The screen unit of a service robot needs a floor and two sides, 216 mm wide over all, standing on a mast top 30 mm deep. From the middle of that top, with y forward and z up, four M5 screws come from below at x ±45 and ±85, y 0, and leads come up through a 20 mm grommet at the centre. A welded cap closes the top at z 110 and the rear, where its 1.5 mm skin leans 27° from the vertical and starts at y −95; a flat panel closes the front at y 34, with M3 screws at x ±85, z 11. Two screws of a turret on the cap, at x ±25, y −2.5, are driven from below before the unit is mounted. People may pull the unit rearward with 100 N at half height; 200 a year.

A pull of 100 N at z 55 is 5.5 N m. The mast's edge lies 15 mm behind the screws, so together they hold about 370 N, or 92 N each. Clinch nuts in a 1.5 mm DC01 floor take that, and the screws then need no hand inside the unit.

Floor and sides are one laser-cut sheet, bent up with a 5 mm inside radius. The sides are cut at 27° to lie against the inside of the cap's skin, and end 1.5 mm below z 110 to fit under its top. The weld then closes a stiff box.

A third bend turns up an 18 mm flange at y 34 with the front panel's two lower nuts. The flange stops short of the side bends, so the brake can form it. Two 9 mm holes in the floor let a screwdriver through to the turret's screws.

CAD program (OpenSCAD, mm):

```openscad
// Head tub.

$fn = 96;

SKIN = 1.5;
RELIEF = 3 * SKIN;  // depth of the notches in the floor at both ends of the front flange
CLINCH_3 = 4.2;  // self-clinching nuts: shank
CLINCH_5 = 6.4;
GROMMET_HOLE = 20;
HEAD_SCREW_X = [45, 85];
HEAD_W = 216;
HEAD_H = 110;
HEAD_LIP = -95;
HEAD_BACK = 34;
HEAD_LEAN = 27;
HEAD_R = 5;
HEAD_FLANGE = 18;
BACK_SCREW = [85, 44];
TURRET_Y = -2.5;
TURRET_SCREW_X = 25;

x = HEAD_W / 2;
top = HEAD_H - SKIN;
knee = HEAD_R + SKIN;
floor_w = HEAD_W - 2 * knee - 2;
eps = 0.01;

// y of the sloping wall's inside at that height.
function behind_face(z) = HEAD_LIP + SKIN / cos(HEAD_LEAN) + z * tan(HEAD_LEAN);

module pair(x, y) {
    for (side = [-1, 1])
        translate([side * x, y]) children();
}

// Rectangle to the left of and above the origin, with its lower right corner rounded.
module rounded(a, b, r) {
    hull() {
        translate([-r, r]) circle(r);
        translate([-a, 0]) square([a - r, b]);
        translate([-a, r]) square([a, b - r]);
    }
}

// Section of a sheet that runs a to the origin and b up from there, with inside radius r.
module bent(a, b, t, r) {
    difference() {
        rounded(a, b, r + t);
        translate([-t, t]) rounded(a, b, r);
    }
}

module trough() {
    rotate([90, 0, 0])
        linear_extrude(-2 * HEAD_LIP, center = true)
            for (side = [0, 1])
                mirror([side, 0])
                    translate([x, 0]) bent(x + eps, HEAD_H, SKIN, HEAD_R);
}

module cheek() {
    rotate([90, 0, 90])
        linear_extrude(HEAD_W + 2 * eps, center = true)
            hull() {
                polygon([
                    [behind_face(knee), -eps],
                    [HEAD_BACK, -eps],
                    [HEAD_BACK, top],
                    [behind_face(knee), knee]
                ]);
                translate([behind_face(top - SKIN) + SKIN / cos(HEAD_LEAN), top - SKIN])
                    circle(SKIN);
            }
}

module flange() {
    rotate([90, 0, 90])
        linear_extrude(2 * (x - knee - 4), center = true)
            translate([HEAD_BACK, 0]) bent(2 * RELIEF, HEAD_FLANGE, SKIN, SKIN);
}

module floor_holes() {
    circle(d = GROMMET_HOLE);
    for (screw_x = HEAD_SCREW_X)
        pair(screw_x, 0) circle(d = CLINCH_5);
    pair(TURRET_SCREW_X, TURRET_Y) circle(d = 9);
}

difference() {
    union() {
        difference() {
            union() {
                intersection() {
                    trough();
                    cheek();
                }
                // the floor reaches on to the sloping wall
                translate([-floor_w / 2, behind_face(SKIN), 0])
                    cube([floor_w, 2 * knee, SKIN]);
            }
            translate([-floor_w / 2, HEAD_BACK - RELIEF, -eps])
                cube([floor_w, 2 * RELIEF, SKIN + 2 * eps]);
        }
        flange();
    }
    translate([0, 0, -eps])
        linear_extrude(SKIN + 2 * eps) floor_holes();
    translate([0, HEAD_BACK + eps, 0])
        rotate([90, 0, 0])
            linear_extrude(SKIN + 2 * eps)
                pair(BACK_SCREW[0], HEAD_H / 2 - BACK_SCREW[1]) circle(d = CLINCH_3);
}
```
